Limit switches on a fixed beam have to notice a carriage passing above them, and this part trips them. They are slotted optical switches with a 5 mm slot that runs along the travel and is open at the top. Take heights down from the carriage plate's underside: the slot opens at 101 mm and its floor is at 111 mm. Sideways, measure from the slot's middle. The plate has two M5 threads 16 mm outboard of it, 18 mm before and behind the part's middle, and the plate's edge is 28.5 mm outboard. A fixed bracket passes just below 111 mm. Each switch can be shifted on its mounting by 3 mm either way, both along the travel and sideways. Once tripped, a switch must stay tripped while the carriage overruns by another 52 mm. There's no load beyond starts and stops, in a dry hall. 240 a year.

An angle folded once from 3 mm sheet gives a foot to screw on and a blade for the slot. In the 5 mm slot the blade has 1 mm free on each side. A fold that is one degree out moves the blade's tip by 1.9 mm, so each switch must be centred on its blade when it is fitted; its 3 mm of sideways adjustment is enough for that.

It hangs 108 mm below the plate: 7 mm into the slot, 3 mm above its floor, and clear of the bracket that passes below. Along the travel it is 60 mm long. The overrun uses 52 mm of that, so the switch is still covered when the carriage stops.

The foot ends 27.5 mm outboard, inside the plate's edge, and has two 5.5 mm holes. It needs no slots, because the switching point can be set at the switch.

I use S355, laser cut, with a 3 mm inside radius at the fold and rounded corners, then zinc plated.

The part in OpenSCAD (millimetres):

```openscad
// Sensor flag.

$fn = 96;

ANGLE_T = 3;  // sheet thickness
ANGLE_R = 3;  // radius inside the fold and at the corners
FLAG_L = 60;
FLAG_DROP = 108;
FLAG_FOOT = 29;
FLAG_SCREWS = [[16, -18], [16, 18]];
CLEARANCE = 5.5;  // M5
eps = 0.01;

// What a rounded corner of the sheet loses, its arc centred on the origin.
module corner_cut() {
    linear_extrude(ANGLE_T + 2 * eps)
        difference() {
            square(ANGLE_R + eps);
            circle(ANGLE_R);
        }
}

module bent_profile(leg_x, leg_y) {
    bend = ANGLE_R + ANGLE_T;
    intersection() {
        square([leg_x, leg_y]);
        translate([bend, bend])
            difference() {
                offset(r = bend) square([leg_x, leg_y]);
                offset(r = ANGLE_R) square([leg_x, leg_y]);
            }
    }
}

// Bent sheet with rounded corners, the outside of its bend at the origin.
module bent_angle(leg_x, leg_y, width) {
    difference() {
        linear_extrude(width, center = true)
            bent_profile(leg_x, leg_y);
        for (side = [0, 1])
            mirror([0, 0, side]) {
                translate([leg_x - ANGLE_R, ANGLE_T + eps, width / 2 - ANGLE_R])
                    rotate([90, 0, 0])
                        corner_cut();
                translate([-eps, leg_y - ANGLE_R, width / 2 - ANGLE_R])
                    rotate([90, 0, 90])
                        corner_cut();
            }
    }
}

difference() {
    translate([-ANGLE_T / 2, 0, 0])
        rotate([-90, 0, 0])
            bent_angle(FLAG_FOOT, FLAG_DROP, FLAG_L);
    for (p = FLAG_SCREWS)
        translate([p[0], p[1], -ANGLE_T - eps])
            cylinder(d = CLEARANCE, h = ANGLE_T + 2 * eps);
}
```
